- Holds an electric screwdriver upright on the moving plate of a screw driving head.
- Datum: the screwdriver's axis and its flat underside; x forward.
- The screwdriver is 48 mm deep and 66 wide. A 22 mm nose, 12 mm long, stands out below, and M4 threads lie at x = ±15, y = ±26.
- The plate's front face is at x = -33. M5 screws come through it from behind at y = ±14, and 4 mm sliding dowel holes lie at y = ±27, all 6 mm below the datum.
- The bit pushes up with as much as 510 N and reacts with 2 N m.
- The bit must stay in line with a nozzle below after the screwdriver has been changed.
- 120 a year.

The screwdriver has to return to the same axis after service, so its nose and two dowels locate it and the screws only clamp. I mill the mount from 6061 and anodise it.

It is a plate 60 x 72 mm, which gives the screwdriver a 3 mm margin in front and at the sides. A 22 mm bore centres the nose, and four M4 screws from below hold the body. Thrust lifts the screwdriver off the mount, so each of them takes 510 / 4 = 128 N.

The thickness is 12 mm, the length of the nose. It also gives the M5 threads in the back edge 3.5 mm of metal above and below. This joint works hardest: 510 N at 33 mm is 16.8 N m, held over a lever of 6 mm, so each screw takes 1.4 kN. That is well below an M5's preload.

The dowels are pressed 7 mm into the mount and slide into the plate.

CAD program (build123d, mm):

```python
"""Driver mount."""

from build123d import *

BIT_X = 89  # the screwdriver's axis, from the same plane behind the moving plate as SLIDER_FRONT and PLATE_FRONT
PITCH = {2: 0.4, 3: 0.5, 4: 0.7, 5: 0.8, 6: 1, 8: 1.25}
CORE = {2: 1.6, 3: 2.5, 4: 3.3, 5: 4.2, 6: 5, 8: 6.8}
CLEAR = {2: 2.4, 3: 3.4, 4: 4.5, 5: 5.5, 6: 6.6, 8: 9}
PRESS = 0.03  # off the reamed hole of a pressed pin
DOWEL_D = 4
DOWEL_SEAT = 7
SLIDER_FRONT = 48
PLATE_T = 8
PLATE_FRONT = SLIDER_FRONT + PLATE_T
MOUNT_T = 12
MOUNT_L = 60
MOUNT_W = 72
MOUNT_BOLT_YS = (-14, 14)
MOUNT_DOWEL_YS = (-27, 27)
DRIVER_NOSE = 22
DRIVER_BOLTS = [(u * 15, v * 26) for u in (-1, 1) for v in (-1, 1)]
PX = (1, 0, 0)
MX = (-1, 0, 0)
PZ = (0, 0, 1)
DOWN = (Align.CENTER, Align.CENTER, Align.MAX)


def facing(way, points):
    """Places at these points whose z looks that way: out of the face that is drilled, or along a screw toward its head."""
    return [Plane(p, z_dir=way).location for p in points]


def flat(z, points, way=PZ):
    return facing(way, [(x, y, z) for x, y in points])


def upright(x, points, way=PX):
    return facing(way, [(x, y, z) for y, z in points])


def mirrored(half):
    return [*half, *((x, -y) for x, y in half[::-1])]


def bored(places, d, depth, lead_in=0):
    with Locations(*places):
        Cylinder(d / 2, depth, align=DOWN, mode=Mode.SUBTRACT)
        if lead_in:
            Cone(d / 2, d / 2 + lead_in, lead_in, align=DOWN, mode=Mode.SUBTRACT)


def tapped(places, d, depth):
    """A blind thread; its core hole runs two pitches further."""
    bored(places, CORE[d], depth + 2 * PITCH[d])
    bored(places, d, depth)


def dowel_seats(places, d=DOWEL_D, depth=DOWEL_SEAT):
    bored(places, d - PRESS, depth)


def outline(points, radius=0, plane=Plane.XY):
    """A sketch through these corners, rounded by one radius or by one for each."""
    radii = radius if isinstance(radius, (list, tuple)) else [radius] * len(points)
    with BuildSketch(plane) as sketch:
        Polygon(*points, align=None)
        for point, r in zip(points, radii):
            if r:
                fillet(sketch.vertices().sort_by_distance((*point, 0))[0], r)
    return sketch.sketch


back = PLATE_FRONT - BIT_X
with BuildPart() as mount:
    extrude(outline(mirrored([(back, MOUNT_W / 2), (back + MOUNT_L, MOUNT_W / 2)]), [0, 3, 3, 0]), -MOUNT_T, dir=PZ)
    bored([Pos()], DRIVER_NOSE, MOUNT_T, 0.5)
    bored(flat(0, DRIVER_BOLTS), CLEAR[4], MOUNT_T)
    tapped(upright(back, [(y, -MOUNT_T / 2) for y in MOUNT_BOLT_YS], MX), 5, 13)
    dowel_seats(upright(back, [(y, -MOUNT_T / 2) for y in MOUNT_DOWEL_YS], MX))

result = mount.part
```
